At the rear of a walking robot a servo wags the tail 45° each way, and this bracket turns with the servo between two decks 56 mm apart and carries the tail, which weighs less than 100 g with its centre about 110 mm behind the axis. Heights are from the lower deck's top face: the servo stands shaft up on the axis, its 40.5 x 20 mm case starting at 10 mm and reaching 30.5 mm rearward, its flange's top at 40 mm with M3 holes at 48 x 10 mm, and an M4 bolt below turns in the lower deck over two 0.8 mm washers. The tail has a slot 32.3 mm wide and 5.3 mm high, centred at 42.5 mm, that starts 41 mm behind the axis and is 22 mm deep with open room beyond, and a groove 7 mm wide and 0.45 mm deep along the middle of the first 15 mm of the slot's 1.6 mm floor; the tail must slide on and stay on without tools; 50 a year.

The servo's flange and the tail's slot lie at the same height, so one 5 mm layer from 40 to 45 mm serves both. In front it is the frame bolted to the flange, and behind it runs on as a tongue 32 mm wide and 30 mm long. The tail's 1 N, 70 mm behind the tongue's root, gives 70 / (32 x 5² / 6) = 0.5 MPa.

The tongue's end is chamfered. It passes right through the slot, and a low stud underneath, 0.55 mm high with a sloping edge, clicks in behind the slot's floor. A firm pull brings the tail off again.

One upright wall, 5 mm thick, joins the frame to a floor that holds the M4 bolt's head in a hexagon and leaves 0.2 mm over the washers. The other side is open, so the servo slides in.

The PLA print lies on its wall, which puts the layers along the tongue.

The part in CadQuery (millimetres):

```python
"""Tail bracket. A hip cradle whose heel runs on as the tongue for the tail; x points forward."""

import math

import cadquery as cq

M3_CLEAR, M4_CLEAR = 3.3, 4.3
M4_TRAP = 7.3
WASHER_T = 0.8
FIT = 0.3  # a side, round a bought part in a printed opening
PIVOT_PLAY, LEAD_IN = 0.2, 0.5
SERVO_L = 40.5
SERVO_W = 20
SERVO_NOSE = 10
SERVO_MID = SERVO_NOSE - SERVO_L / 2
FLANGE_T = 2.5
FLANGE_Z = 27.5
FLANGE_TOP = FLANGE_Z + FLANGE_T
FLANGE_PITCH = (48, 10)
SERVO_HOLES = [(SERVO_MID + i * FLANGE_PITCH[0] / 2, j * FLANGE_PITCH[1] / 2) for i in (1, -1) for j in (1, -1)]
HORN_TOP = 46
PLATE_GAP = 56
WALL_T, FRAME_T = 5, 5
HIP_SERVO_Z = PLATE_GAP - HORN_TOP
COXA_TOP = HIP_SERVO_Z + FLANGE_TOP + FRAME_T
COXA_FOOT = 2 * WASHER_T + PIVOT_PLAY
WALL_IN = SERVO_W / 2 + 1
WALL_OUT = WALL_IN + WALL_T
FLOOR_HALF, FLOOR_TOP, PIVOT_SEAT = 10.3, 8, 6
FRAME_NOSE, FRAME_HEEL, HEEL_Z = 20, -40.5, 33.5
GUSSET_T, GUSSET_L = 2.5, 13
COXA_BOWS = [(31, 39.7), (69.5, -4), (20, 4.5), (-20, 23)]  # only the last is used here: a point on the wall's hollow edge
TAIL_FRONT = 41
TONGUE_L = 30
SOCKET_L = 22
DETENT_R = 3.2
DETENT_RAMP = 1.5
DETENT_CATCH = 0.4
DETENT_H = DETENT_CATCH + FIT / 2


def servo_seat(open_side=0):
    """Sketch of the opening and the bolt holes for a servo; open_side runs the opening out to that side."""
    seat = cq.Sketch()
    if open_side:
        seat = (
            seat.push([(SERVO_MID, open_side * SERVO_W)])
            .rect(SERVO_L + 2 * FIT + 2 * LEAD_IN, SERVO_W + 2 * (LEAD_IN - FIT))
            .reset()
            .vertices()
            .chamfer(LEAD_IN)
            .reset()
        )
    return (
        seat.push([(SERVO_MID, 0)])
        .rect(SERVO_L + 2 * FIT, SERVO_W + 2 * FIT)
        .reset()
        .push(SERVO_HOLES)
        .circle(M3_CLEAR / 2)
        .reset()
        .clean()
    )


def hip_cradle(wall_outline, heel_half):
    """A wall at +y with the frame for an upright servo, and the floor that traps the M4 pivot bolt."""
    top = cq.Workplane("XY", origin=(0, 0, COXA_TOP))
    frame = (
        top.polyline([(FRAME_NOSE, WALL_OUT), (FRAME_HEEL, WALL_OUT), (FRAME_HEEL, -heel_half), (SERVO_MID, -heel_half), (SERVO_MID, -WALL_IN), (FRAME_NOSE, -WALL_IN)])
        .close()
        .extrude(-FRAME_T)
    )
    opening = cq.Workplane("XY", origin=(0, 0, COXA_TOP)).placeSketch(servo_seat(open_side=-1)).extrude(-FRAME_T)
    cradle = wall_outline.extrude(WALL_T).union(frame.cut(opening))
    for x in (FRAME_HEEL, FRAME_NOSE - GUSSET_T):
        gusset = (
            cq.Workplane("YZ", origin=(x, 0, 0))
            .polyline([(WALL_IN - GUSSET_L, COXA_TOP - FRAME_T), (WALL_IN, HEEL_Z), (WALL_IN, COXA_TOP - FRAME_T)])
            .close()
            .extrude(GUSSET_T)
        )
        cradle = cradle.union(gusset)
    floor = (
        cq.Workplane("XY", origin=(0, 0, COXA_FOOT))
        .rect(2 * FLOOR_HALF, 2 * WALL_IN)
        .circle(M4_CLEAR / 2)
        .extrude(FLOOR_TOP - COXA_FOOT)
    )
    trap = (
        cq.Workplane("XY", origin=(0, 0, PIVOT_SEAT))
        .polygon(6, M4_TRAP / math.cos(math.pi / 6))
        .extrude(FLOOR_TOP - PIVOT_SEAT)
        .rotate((0, 0, 0), (0, 0, 1), 30)
    )
    return cradle.union(floor).cut(trap)


wall = (
    cq.Workplane("XZ", origin=(0, WALL_OUT, 0))
    .polyline([(FRAME_HEEL, HEEL_Z), (FRAME_HEEL, COXA_TOP), (FRAME_NOSE, COXA_TOP), (FRAME_NOSE, HEEL_Z), (FLOOR_HALF, COXA_FOOT), (-FLOOR_HALF, COXA_FOOT)])
    .threePointArc(COXA_BOWS[3], (FRAME_HEEL, HEEL_Z))
    .close()
)
tongue = cq.Workplane("XY").box(TONGUE_L, 2 * WALL_OUT, FRAME_T).translate((FRAME_HEEL - TONGUE_L / 2, 0, COXA_TOP - FRAME_T / 2))
bracket = hip_cradle(wall, WALL_OUT).union(tongue).faces("<X").edges().chamfer(0.8)

# A low stud clicks in behind the floor of the tail's socket
stud = cq.Solid.makeCone(
    DETENT_R,
    DETENT_R - DETENT_RAMP,
    DETENT_H,
    pnt=cq.Vector(FIT - TAIL_FRONT - SOCKET_L - DETENT_R, 0, COXA_TOP - FRAME_T),
    dir=cq.Vector(0, 0, -1),
)

result = bracket.union(cq.Workplane(obj=stud))
```
